A finger under the drone's belly must work a small switch high inside the hull. Heights are in mm above the belly's inner floor, all on one vertical axis.

The belly is 1.0 mm thick, with a 7.25 mm hole. The deck's underside is at 16.4; the deck is 1.1 mm thick and has a 2.4 mm hole. Nothing holds the deck still within 16 mm of that hole. The switch hangs under the main board, whose underside is at 21.6; its key points down and ends at 19.1. It clicks within 0.25 mm and must never be pressed by more than 0.5 mm. At rest the part should not touch it.

Users may press with 20 N. The part must not fall out, and there's no room for a separate return spring: the switch's own spring and gravity bring it back. Make it quick to drop in by hand before the belly is closed. The yearly number is 100,000.

The switch can't take 20 N, so the deck must. The button is one turned-looking ABS moulding with a shoulder on its stem at 15.55 mm. After 0.85 mm of travel the shoulder meets the deck. The tip starts 0.47 mm below the key, so at nominal sizes, and if the deck stays still, the switch is pressed by 0.38 mm, 0.13 mm more than it needs to click. A gap of 0.35 mm would use all of the 0.5 mm, and a small error in the mouldings or the switch would go over.

The deck also gives: even clamped all round at 16 mm from the hole, 1.1 mm of ABS (2,300 MPa, plate stiffness 290 N mm) bends by 20 × 16² / (16π × 290) = 0.35 mm at 20 N. The tip follows it into the switch, for a press of 0.73 mm, so the 0.5 mm limit isn't kept until the deck is changed too. A shorter tip alone can't cure that: one that kept to 0.5 mm at 20 N would press by only 0.15 mm under a light finger, and the switch might not click.

So the deck's designer is asked for two 2 mm posts, 5 mm ahead of the hole's centre and 5 mm behind it, clear of the motor socket's pins beside it, that reach the main board's underside at 21.6, so that deck and board rise together. Between the posts 1.1 mm of deck would still bow by 0.14 mm, so it is also to be thickened upward to 2.2 mm for 7 mm round the hole's centre, with the 2.4 mm hole carried through. Its top, at 18.6, stays 0.5 mm below the key and leaves 3.0 mm under the board for the socket's pins. As a bar on the two posts, 11.6 mm wide without the hole (10.3 mm⁴), it bows by 20 × 10³ / (48 × 2,300 × 10.3) = 0.02 mm. At nominal sizes the press is then 0.40 mm at 20 N, which leaves 0.1 mm for errors in the mouldings and the switch. The button's mould forms the tip on the end of a pin, which is set to length once the first mouldings and switches are measured, so that only their scatter has to fit in that 0.1 mm.

The shoulder is 3.2 mm across round a 2.4 mm hole, which leaves 3.5 mm² of contact, or 5.7 MPa at 20 N. Above it, a pin of about 2.1 mm passes through the deck and is guided there.

The 7 mm head stands 0.9 mm below the belly for the finger. A 9 mm flange rests on the belly's floor and keeps the button captive. Nothing widens again away from the flange, so the mould parts there and needs no slide.

CAD program (OpenSCAD, mm):

```openscad
// Power button.

$fn = 96;

THIN = 1;
DECK_Z = 26.4;
BELLY_Z = 9;
SOLE_Z = BELLY_Z + THIN;
BUTTON_D = 7;
BUTTON_GAP = 0.47;  // from the tip to the switch's key; the rest of the travel, 0.38, presses the switch
BUTTON_TRAVEL = 0.85;
BOARD_Z = 31.6;
SWITCH_H = 2.5;

shoulder = DECK_Z - BUTTON_TRAVEL - SOLE_Z;
tip = BOARD_Z - SWITCH_H - BUTTON_GAP - SOLE_Z;

module button() {
    rotate_extrude()
        polygon([
            [0, -1.9],
            [BUTTON_D / 2 - 0.5, -1.9],
            [BUTTON_D / 2, -1.4],
            [BUTTON_D / 2, 0],
            [BUTTON_D / 2 + 1, 0],
            [BUTTON_D / 2 + 1, 0.9],
            [1.8, 0.9],
            [1.6, shoulder],
            [1.08, shoulder],
            [1.04, tip - 0.3],
            [0.8, tip],
            [0, tip]
        ]);
}

button();
```
